- Job: a coloured cover on a toy robot's chest that also keeps the song button in place.
- Datum: the robot's middle plane, the seam between chest and back, and the floor; x sideways, y to the back, z up, in mm.
- The chest is part of a sphere of radius 122, foremost at y = −29.4, z = 50. A recess 0.6 deep takes the panel: 56 wide near its foot at z 45, 51 wide at the top, running over the chest's upper edge, z 100.5, back to y −10.85.
- The neck, 45 wide with corners of 6, stands in the recess's top end, its front at y −14.5.
- Screws of 2.2 × 6.5 come from behind at x ±15.2, z 50 and x ±21.6, z 80, through 1.4 mm floors. Sockets of 4.9 bore reach 5.6 behind the recess.
- The button, 16 × 15 with 2.5 corners, slides through at z 78; its flange lies behind the panel.
- A child may pull the button with 70 N.
- 100,000 a year; handled daily, indoors.

The panel is seen from the front, so nothing may show there: all four fixings come from behind. Moulded ABS gives the colour without paint.

The skin follows the chest's sphere. It stands 0.8 mm proud and sinks 0.55 mm into the recess, which makes it 1.35 mm thick and hides its edge. At the top it wraps over the chest and is notched round the neck with 0.15 mm of clearance.

Four 4.6 mm posts enter the sockets and place the panel. Their 1.75 mm pilots stop at the panel's back, so the visible skin keeps nearly its full thickness. With 1.4 mm of each screw in the floor, 5.1 mm bites in the post.

The button's opening is 0.2 mm larger all round. A 70 N pull lands on the opening's rim from behind and goes to the screws; the upper two stand beside the button.

The part in CadQuery (millimetres):

```python
"""Chest panel."""

import math
import cadquery as cq

FRONT = (0, -1, 0)
SIDES = (1, -1)  # the robot's left and right
DRAFT, SHELL_DRAFT = 0.6, 1
GAP = 0.15  # round a piece that lies in another
SMALL_PILOT = 1.75
SMALL_BOSS = 4.6
NECK_W, NECK_FRONT, NECK_R = 45, 14.5, 6
TORSO_TOP = 100.5
TORSO_BOTTOM = 31.2
SHOULDER_HALF, HIP_HALF, HIP_Z, SIDE_BOW, TOP_BOW = 34.7, 38.7, 36.8, 1.1, 0.4
SHOULDER_R = 6.5
HIP_R = 9
FRONT_R = 5.8
BELLY_R, BELLY_Y, BELLY_Z = 122, -29.4, 50  # the front is part of a sphere
PANEL_TOP_HALF, PANEL_HALF, PANEL_LOW, PANEL_BOW, PANEL_R, PANEL_END_Y = 25.5, 28, 45, 2.6, 9, -11
PANEL_PROUD, PANEL_SUNK, PANEL_BACK = 0.8, 0.6, 0.55
PANEL_SCREWS, PANEL_POST = [(s * x, z) for s in SIDES for x, z in ((15.2, 50), (21.6, 80))], 5.6
BUTTON_Z = 78
BUTTON = (16, 15, 2.5)
MAIN_Y = -19.1
RUN = 0.2  # round the button, on each side


def slope(angle):
    return math.tan(math.radians(angle))


def post(at, way, d, length, draft=DRAFT):
    """A boss or a core pin, d across where it starts. It widens by the draft, or narrows if that is negative."""
    return cq.Solid.makeCone(d / 2, d / 2 + length * slope(draft), length, cq.Vector(*at), cq.Vector(*way))


def torso_section(inset):
    """The torso seen from the front: bowed sides and bottom, round corners."""
    shoulder = (SHOULDER_HALF - inset, TORSO_TOP - TOP_BOW - inset)
    hip = (HIP_HALF - inset, HIP_Z + 0.7 * inset)
    waist = ((shoulder[0] + hip[0]) / 2 + SIDE_BOW, (shoulder[1] + hip[1]) / 2)
    left_shoulder, left_waist, left_hip = [(-x, z) for x, z in (shoulder, waist, hip)]
    return (
        cq.Sketch()
        .arc(shoulder, (0, shoulder[1] + TOP_BOW), left_shoulder)
        .arc(left_shoulder, left_waist, left_hip)
        .arc(left_hip, (0, TORSO_BOTTOM + inset), hip)
        .arc(hip, waist, shoulder)
        .assemble()
        .vertices(">Y")
        .fillet(SHOULDER_R - inset)
        .reset()
        .vertices("<Y")
        .fillet(HIP_R - inset)
        .reset()
    )


def belly(inset):
    plane = cq.Plane(origin=(0, BELLY_Y + BELLY_R, BELLY_Z), xDir=(0, 1, 0), normal=(0, 0, 1))
    return cq.Workplane(plane).sphere(BELLY_R - inset)


def belly_y(x, z, inset):
    return BELLY_Y + BELLY_R - math.sqrt((BELLY_R - inset) ** 2 - x ** 2 - (z - BELLY_Z) ** 2)


def chest_body(inset=0):
    """The front half of the torso, or what lies so far inside it."""
    return (
        cq.Workplane("XZ")
        .placeSketch(torso_section(inset))
        .extrude(2 - BELLY_Y, taper=SHELL_DRAFT)
        .intersect(belly(inset))
        .faces("%SPHERE")
        .edges()
        .fillet(FRONT_R - inset)
    )


def panel_prism():
    """The chest panel's outline, drawn out to the front."""
    top, low = (PANEL_TOP_HALF, TORSO_TOP + 3), (PANEL_HALF, PANEL_LOW + PANEL_BOW)
    side = ((top[0] + low[0]) / 2 + 0.6, (top[1] + low[1]) / 2)
    outline = (
        cq.Sketch()
        .segment(top, (-top[0], top[1]))
        .arc((-top[0], top[1]), (-side[0], side[1]), (-low[0], low[1]))
        .arc((-low[0], low[1]), (0, PANEL_LOW), low)
        .arc(low, side, top)
        .assemble()
        .vertices("<Y")
        .fillet(PANEL_R)
        .reset()
    )
    return cq.Workplane("XZ", origin=(0, PANEL_END_Y, 0)).placeSketch(outline).extrude(-BELLY_Y)


def panel_seat_y(x, z):
    return round(belly_y(x, z, PANEL_SUNK) + PANEL_POST, 1)


def button_prism(grow):
    return (
        cq.Workplane("XZ", origin=(0, MAIN_Y, BUTTON_Z))
        .rect(BUTTON[0] + 2 * grow, BUTTON[1] + 2 * grow)
        .extrude(12)
        .edges("|Y")
        .fillet(BUTTON[2] + grow)
    )


def neck_notch():
    low, high = TORSO_TOP - 2.5, TORSO_TOP + 4
    return (
        cq.Workplane("XZ", origin=(0, 0, (low + high) / 2))
        .rect(NECK_W + 2 * GAP, high - low)
        .extrude(NECK_FRONT + GAP, taper=DRAFT)
        .faces("<Y")
        .edges("|Z")
        .fillet(NECK_R + GAP)
    )


posts = cq.Workplane(
    obj=cq.Compound.makeCompound(
        [post((x, panel_seat_y(x, z), z), FRONT, SMALL_BOSS, PANEL_POST + 3) for x, z in PANEL_SCREWS]
    )
).intersect(belly(0))
pilots = cq.Compound.makeCompound(
    [post((x, panel_seat_y(x, z), z), FRONT, SMALL_PILOT, PANEL_POST + 0.1, -DRAFT) for x, z in PANEL_SCREWS]
)
panel = (
    chest_body(-PANEL_PROUD)
    .cut(chest_body(PANEL_BACK))
    .intersect(panel_prism())
    .cut(neck_notch())
    .cut(button_prism(RUN))
    .union(posts)
    .cut(pilots)
)

result = panel
```
